One side of a robot forearm's fork, carrying the drive that pitches the wrist. Ten a year.

Datum: pitch axis at (0, 0); x toward the tool, y up; z from the forearm's middle.

- Forearm body at z = 37: M4 threads at (−81, 37.5), (−81, −35.5), (−150, 37.5), (−156, −35.5); 4 mm pins at (−124, 38), (−124, −36). Its flat ends at a shoulder at x = −195.
- The wrist turns below z = 36. The lip of its face seal rubs on this part's underside, at about Ø60 round the pitch axis.
- Reducer: flange seats at z = 42; spigot Ø58, 4 long; six M3 on Ø64, the first on +x.
- Motor: 40 square, at (−112.4, 0), sliding ±1.5 mm along x to tension its belt. Its plate lies at z = 42, on M4 threads at (−105.4, ±28).
- Cover seats at z = 47. Its edge: R46 at (0, 0), R18 at (−152, 28), R6 at (−166, −39), hollow R400 at (−75, −443), joined by tangents. M3 at (41, 0), (−65, 39.5), (−65, −36.5), (−164, 0).
- Wrist torque 30 N m at peak.

The neighbours set three levels: the body at 37, the drive at 42 and the cover at 47 mm. A 10 mm plate of 6061, milled down to a 5 mm floor inside a raised rim, gives all three in one piece.

The floor is where the reducer bolts on. At 30 N m each of its six screws carries 30 / (6 × 0.032) = 156 N, on 4 mm of M3 thread. The Ø58 hole goes right through and centres the reducer. On the underside the wrist's seal runs on the 1.5 mm of face between this hole and the M3 threads, so their edges there are only deburred, not chamfered.

The motor's window is 45 × 41 mm: 40 mm for the motor, 3 mm of belt travel with 1 mm to spare at each end, and 0.5 mm at each side. Its corners are R5.5 for the cutter.

The rim follows the cover's edge and stands 0.5 mm outside it along most of its length. Behind the cover the plate runs on to x = −194, 1 mm short of the body's shoulder. Posts grow from the rim where the cover's screws need 7 mm of thread. Holes of 4.03 mm slide over the body's pins, which set the alignment; the M4 screws have play.

The part in CadQuery (millimetres):

```python
"""Forearm drive cheek."""

import math
import cadquery as cq

THREAD_PITCH = {2.5: 0.45, 3: 0.5, 4: 0.7, 5: 0.8, 6: 1, 8: 1.25}
CLEAR = {2.5: 2.9, 3: 3.4, 4: 4.5, 5: 5.5, 6: 6.6, 8: 9}
LEAD_IN = 0.5
SLIP = 0.03
DOWEL_D = 4
CORNER_R = 5.5
R14_CIRCLE = 64
R14_SCREWS = 6
R14_M = 3
R14_SPIGOT = 58
F40_SQUARE = 40
J5_BELT = 112.4
SLOT_TRAVEL = 2
PLATE40_SLOTS = [(7, 28), (7, -28)]
BOSS_R = 4.5
FORE_HALF = 37
FORE_FLOOR = 42
FORE_CHEEK_Z = 47
FORE_COVER = [(0, 0, 46), (-152, 28, 18), (-166, -39, 6), (-75, -443, -400)]
FORE_CHEEK = [(0, 0, 46.5), (-152, 28, 18.5), (-187, 14, 7), (-187, -14, 7), (-166, -39, 6.5), (-75, -443, -399.5)]
FORE_SCREWS = [(-81, 37.5), (-81, -35.5), (-150, 37.5), (-156, -35.5)]
FORE_DOWELS = [(-124, 38), (-124, -36)]
FORE_COVER_SCREWS = [(41, 0), (-65, 39.5), (-65, -36.5), (-164, 0)]
# The point of the pocket's wall nearest to each cover screw
FORE_COVER_WALL = [(44, 0), (-65, 44), (-65.114, -41.122), (-168.836, 0.144)]
J5_MOTOR = (-J5_BELT, 0)


def outline(chain, inset=0):
    """The wire around a chain of circles, drawn in by inset."""
    lines = []
    for (x0, y0, r0), (x1, y1, r1) in zip(chain, chain[1:] + chain[:1]):
        angle = math.atan2(y1 - y0, x1 - x0) - math.acos((r0 - r1) / math.hypot(x1 - x0, y1 - y0))
        lines.append(cq.Vector(math.cos(angle), math.sin(angle), 0))
    arcs = []
    for k, (x, y, r) in enumerate(chain):
        a, b = lines[k - 1], lines[k]
        centre = cq.Vector(x, y, 0)
        arcs.append((centre + a * (r - inset), cq.Vector(-a.y, a.x, 0), centre + b * (r - inset)))
    edges = []
    for (start, way, end), following in zip(arcs, arcs[1:] + arcs[:1]):
        if (end - start).Length > 1e-6:
            edges.append(cq.Edge.makeTangentArc(start, way, end))
        edges.append(cq.Edge.makeLine(end, following[0]))
    return cq.Wire.assembleEdges(edges)


def pocket(wire, bosses, walls, radius=CORNER_R):
    """A wire with bosses that stand out from its wall, and corners rounded for the cutter."""
    face = cq.Face.makeFromWires(wire)
    for at, wall in zip(bosses, walls):
        boss = cq.Face.makeFromWires(outline([(*at, BOSS_R), (*wall, BOSS_R)]))
        face = max(face.cut(boss).Faces(), key=lambda f: f.Area())
    return face.outerWire().offset2D(-radius)[0].offset2D(radius)[0]


def pad(wire, z0, z1):
    """Extrudes a wire between two heights."""
    return cq.Workplane("XY").add(wire).toPending().extrude(z1 - z0).translate((0, 0, z0))


def drill(points, d, z0, z1):
    return (
        cq.Workplane("XY", origin=(0, 0, min(z0, z1)))
        .pushPoints(points)
        .circle(d / 2)
        .extrude(abs(z1 - z0))
    )


# Forearm cheek
cheek = pad(outline(FORE_CHEEK), FORE_HALF, FORE_CHEEK_Z)
cheek = cheek.cut(
    pad(pocket(outline(FORE_COVER, 2), FORE_COVER_SCREWS, FORE_COVER_WALL, 3.5), FORE_FLOOR, FORE_CHEEK_Z)
)

# Blind threads; the tap drill goes three pitches further.
thread_end = FORE_CHEEK_Z - 7
cheek = (
    cheek.cut(drill(FORE_COVER_SCREWS, 3, FORE_CHEEK_Z, thread_end))
    .cut(drill(FORE_COVER_SCREWS, 3 - THREAD_PITCH[3], thread_end, thread_end - 3 * THREAD_PITCH[3]))
    .cut(drill(FORE_SCREWS, CLEAR[4], FORE_HALF, FORE_FLOOR))
    .cut(drill(FORE_DOWELS, DOWEL_D + SLIP, FORE_HALF, FORE_FLOOR))
)

# The reducer's seat, a bore with a lead-in at its mouth
spigot_r = R14_SPIGOT / 2
seat = (
    cq.Workplane("XZ")
    .polyline([
        (0, FORE_FLOOR),
        (spigot_r + LEAD_IN, FORE_FLOOR),
        (spigot_r, FORE_FLOOR - LEAD_IN),
        (spigot_r, FORE_HALF),
        (0, FORE_HALF),
    ])
    .close()
    .revolve(360, (0, 0, 0), (0, 1, 0))
)
flange_screws = (
    cq.Workplane("XY", origin=(0, 0, FORE_HALF))
    .polarArray(R14_CIRCLE / 2, 0, 360, R14_SCREWS)
    .circle(R14_M / 2)
    .extrude(FORE_FLOOR - FORE_HALF)
)

# The window and threads for the motor on its plate
window = (
    cq.Workplane("XY", origin=(*J5_MOTOR, FORE_HALF))
    .rect(F40_SQUARE + 2 * SLOT_TRAVEL + 1, F40_SQUARE + 1)
    .extrude(FORE_FLOOR - FORE_HALF)
    .edges("|Z")
    .fillet(CORNER_R)
)
motor_screws = [(J5_MOTOR[0] + x, J5_MOTOR[1] + y) for x, y in PLATE40_SLOTS]

result = (
    cheek.cut(seat)
    .cut(flange_screws)
    .cut(window)
    .cut(drill(motor_screws, 4, FORE_HALF, FORE_FLOOR))
)
```
